- Lands a 41 kg spraying drone: four legs, two to a skid, each leaning outward by 10° toward the ground.
- Datum: the skid's axis, z = 0, measured up the leg.
- Foot: a fitting with 22.3 mm bore and a stop at z = 15; M4 cross bolt at z = 34, across the aircraft.
- Brace: an eye of 22.3 mm bore at z = 146, also bolted M4 across the aircraft.
- Top: a socket of 22.3 mm bore with a stop at z = 480; M4 bolt at z = 446, fore and aft.
- Worst landing: 400 N upward and 200 N sideways at the ground, 20 mm below the skid's axis.
- A dealer must be able to replace a bent leg alone.
- Wet fields, fertiliser and spray; 40,000 a year.

Three fittings with the same bore ask for a plain 22 mm tube. It is sawn to 465 mm, which fills the space between the two stops, and drilled in a jig. Aluminium 6061-T6 is light, and paint protects it.

Bending is largest at the brace. With the lean, the 400 N acts there on a lever of 25 mm and the sideways 200 N on one of 164 mm, together 43 N m. The brace bolt pierces the tube just where this bending strains it most. With a 1.5 mm wall, the drilled section has a modulus of about 335 mm³, so the stress is 128 MPa against a yield of about 276 MPa.

The holes are 4.5 mm. The top one is turned by 90° to suit its socket. There are no welds or bonded ends. Once the skid is unbolted from both its legs, two more bolts free the leg, which slides out downward. Hoses and cables are first released from it.

The part in FreeCAD (millimetres):

```python
"""Leg."""

import FreeCAD as App
import Part
from FreeCAD import Vector

CLEAR = {2.5: 2.9, 3: 3.4, 4: 4.5, 5: 5.5}
GEAR_D, GEAR_WALL = 22, 1.5
LEG_FROM, LEG_TO, BRACE_AT = 15, 480, 146
LEG_BOLTS = (34, BRACE_AT, 446)
ALONG_X = Vector(1, 0, 0)
ALONG_Y = Vector(0, 1, 0)


def holes(heights, d, start, end, along):
    """Round cutters across the leg's axis, one at each height."""
    return [Part.makeCylinder(d / 2, end - start, Vector(0, 0, z) + along * start, along) for z in heights]


def gear_tube(start, end):
    base = Vector(0, 0, start)
    outer = Part.makeCylinder(GEAR_D / 2, end - start, base)
    return outer.cut(Part.makeCylinder(GEAR_D / 2 - GEAR_WALL, end - start, base))


leg = gear_tube(LEG_FROM, LEG_TO)
for hole in holes(LEG_BOLTS[:2], CLEAR[4], -20, 20, ALONG_X):
    leg = leg.cut(hole)
for hole in holes(LEG_BOLTS[2:], CLEAR[4], -20, 20, ALONG_Y):
    leg = leg.cut(hole)

result = leg.removeSplitter()
Part.show(result)
```
